Design the fixed stub on which an undriven rover wheel turns. The wheel is bought: 60 mm across and 43 mm wide, with an 8.04 mm plain bore, and it carries 11 N. Its rim is two rows of barrel rollers, 21 mm thick at the middle; those of the inner row are centred 19.5 mm from the axis and 10.75 mm from the wheel's inner end. The stub stands out from one side of a 1.5 mm aluminium plate with a 5.5 mm hole; measured from that face, a folded tab 1.5 mm thick lies on the plate from 23 mm off the axis outward, and the nuts and ends of its two M2 screws, 28 mm from the axis, stand up to 3.5 mm high; the wheel must pass them all freely. The wheel has to come off from the outside with hand tools. Sand and dust are about, and no oil. Forty a year.

The wheel's bore sets the diameter, and the load hardly matters: 11 N at 24 mm is 0.264 N m, about 6 MPa even where the stub is hollow for its thread. Stainless 303 turns freely and needs no coating that the wheel would wear off.

The journal is 7.96 mm, which leaves 0.08 mm for the bore. A 12 mm collar at the root, 2.4 mm long, does two things: it holds the wheel clear of the 1.5 mm tab, and it gives the thin plate a broader seat than the bare journal. The tab's nuts and screw ends stand higher than the collar, but the rollers curve away there: 25.6 mm from the axis, at the nuts' nearest corners, they are still 4.6 mm off the plate, 1.1 mm beyond the screws' ends.

Overall length is 45.8 mm. A washer screwed against the outer end leaves the wheel 43.4 mm of room, so it keeps 0.4 mm of play however tight the screw is. Both ends are tapped M5, 11 mm deep: one screw comes through the plate, the other holds the washer and frees the wheel. The outer end is chamfered to lead the wheel on.

The collar also has two flats, 10 mm apart, for a spanner that holds the stub while the outer screw is undone. Both threads are right-handed, so a round stub, kept from turning only by the inner screw's grip, could unscrew from the plate instead of freeing the wheel. The spanner goes in between plate and wheel, from a side clear of the tab. The gap there is 2.4 mm, so it has to be a thin, flat one, at most 2 mm thick; an ordinary spanner's head doesn't go in.

The part in FreeCAD (millimetres):

```python
"""Omni axle."""

import math

import FreeCAD as App
import Part
from FreeCAD import Vector

PITCH = {2: 0.4, 2.5: 0.45, 3: 0.5, 4: 0.7, 5: 0.8, 6: 1}
RUNNING = 0.04
LEAD_IN = 0.3
OMNI_W = 43
OMNI_GAP = 2.5
OMNI_AXLE_D = 8
OMNI_THREAD = 11
OMNI_FLATS = 10  # across the collar, for a spanner at most 2 thick


def drill(part, d, depth, *places):
    """Holes that go down the z axis of each place."""
    for point, z_dir in places:
        part = part.cut(Part.makeCylinder(d / 2, depth, point, -z_dir))
    return part


def tap(part, d, depth, *places):
    """Blind tapped holes, drilled three pitches deeper than the thread."""
    part = drill(part, d, depth, *places)
    return drill(part, d - PITCH[d], depth + 3 * PITCH[d], *places)


def rim_edges(part, z, r):
    """The circular edges of that radius at that height."""
    return [e for e in part.Edges if isinstance(e.Curve, Part.Circle)
            and abs(e.Curve.Radius - r) < 1e-3 and abs(e.Curve.Center.z - z) < 1e-3]


OMNI_AXLE_L, OMNI_COLLAR_D, OMNI_COLLAR_T = OMNI_GAP + OMNI_W + 0.3, OMNI_AXLE_D + 4, OMNI_GAP - 0.1

journal = (OMNI_AXLE_D - RUNNING) / 2

# collar: a disc with two flats
r, y = OMNI_COLLAR_D / 2, OMNI_FLATS / 2
x = math.sqrt(r**2 - y**2)
outline = Part.Wire([
    Part.Arc(Vector(x, -y, 0), Vector(r, 0, 0), Vector(x, y, 0)).toShape(),
    Part.LineSegment(Vector(x, y, 0), Vector(-x, y, 0)).toShape(),
    Part.Arc(Vector(-x, y, 0), Vector(-r, 0, 0), Vector(-x, -y, 0)).toShape(),
    Part.LineSegment(Vector(-x, -y, 0), Vector(x, -y, 0)).toShape(),
])
collar = Part.Face(outline).extrude(Vector(0, 0, OMNI_COLLAR_T))

axle = collar.fuse(Part.makeCylinder(journal, OMNI_AXLE_L)).removeSplitter()
axle = axle.makeChamfer(LEAD_IN, rim_edges(axle, OMNI_AXLE_L, journal))
axle = tap(axle, 5, OMNI_THREAD,
           (Vector(0, 0, OMNI_AXLE_L), Vector(0, 0, 1)),
           (Vector(0, 0, 0), Vector(0, 0, -1)))

result = axle
Part.show(result)
```
